- Fitting in the top of a portable vacuum pump unit. Fresh oil is poured in through it, and the pump's exhaust leaves the same way.
- It stands in the floor of a well: 3 mm of plastic with a 20.5 mm hole. The well is 16 mm deep, with a floor about 44 mm square.
- Below, a lock nut M20x1.5, 24 across flats and 5 thick, holds it, and an oil hose of 14 mm bore pushes on.
- Above, a cap screws on: M20x1.5, threaded to 12.5 mm deep, its first 2.6 mm opened to 21.1 mm for an O-ring 17.5 x 2.
- Exhaust: up to 170 L/min of air with oil mist, as a pull-down starts. The oil tank should stay within about 0.1 bar.
- 2,000 wanted a year.

Both ends carry M20x1.5 and the middle needs a spanner, so I turn it from 27 mm hexagon bar. Aluminium 6061 is light and doesn't mind oil. A 4 mm slice of the hexagon stays as the flange: it seats on the well's floor, can be held while the nut is tightened below, and gives the cap a flat stop.

Under the flange the thread runs to 11 mm, enough for the 3 mm floor and the 5 mm nut. Then comes a 14 mm tail, 18 long, with two 15.2 mm barbs for the hose and a narrowed tip to start it.

Above the flange is a plain neck, 17.8 mm across, where the O-ring sits. The cap's 21.1 mm mouth squeezes it from 2 mm to 1.65.

The bore is 10 mm. At 170 L/min the air moves at 36 m/s, with a velocity head of about 8 mbar, so one bore serves filling and exhaust.

The model, in CadQuery:

```python
"""Upper spigot."""

import math

import cadquery as cq

BARB_D = 14
SPIGOT_BORE = 10
BARB_L = 18
SPIGOT_HEX = 27
BARB = [(BARB_D / 2, 0), (BARB_D / 2, 7), (7.6, 7), (7.6, 8), (BARB_D / 2, 8), (BARB_D / 2, 12), (7.6, 12), (7.6, 13), (6.5, BARB_L)]
UPPER_SPIGOT = [*[(r, -12 - z) for r, z in BARB[::-1]], (9, -12), (10, -11), (10, -2.5), (8.9, -2.5), (8.9, 0), (16, 0), (16, 4), (8.9, 4), (8.9, 6.5), (10, 6.5), (10, 14), (9, 15)]


def turned(outline, bore=0):
    """A body of revolution about z."""
    return (
        cq.Workplane("XZ")
        .polyline([(bore / 2, outline[0][1]), *outline, (bore / 2, outline[-1][1])])
        .close()
        .revolve(360, (0, 0, 0), (0, 1, 0))
    )


def hexagon(flats, z0, z1):
    return (
        cq.Workplane("XY")
        .workplane(offset=z0)
        .polygon(6, flats / math.cos(math.pi / 6))
        .extrude(z1 - z0)
    )


outline = UPPER_SPIGOT
bar = SPIGOT_HEX
bore = SPIGOT_BORE

result = turned(outline, bore).intersect(hexagon(bar, outline[0][1], outline[-1][1]))
```
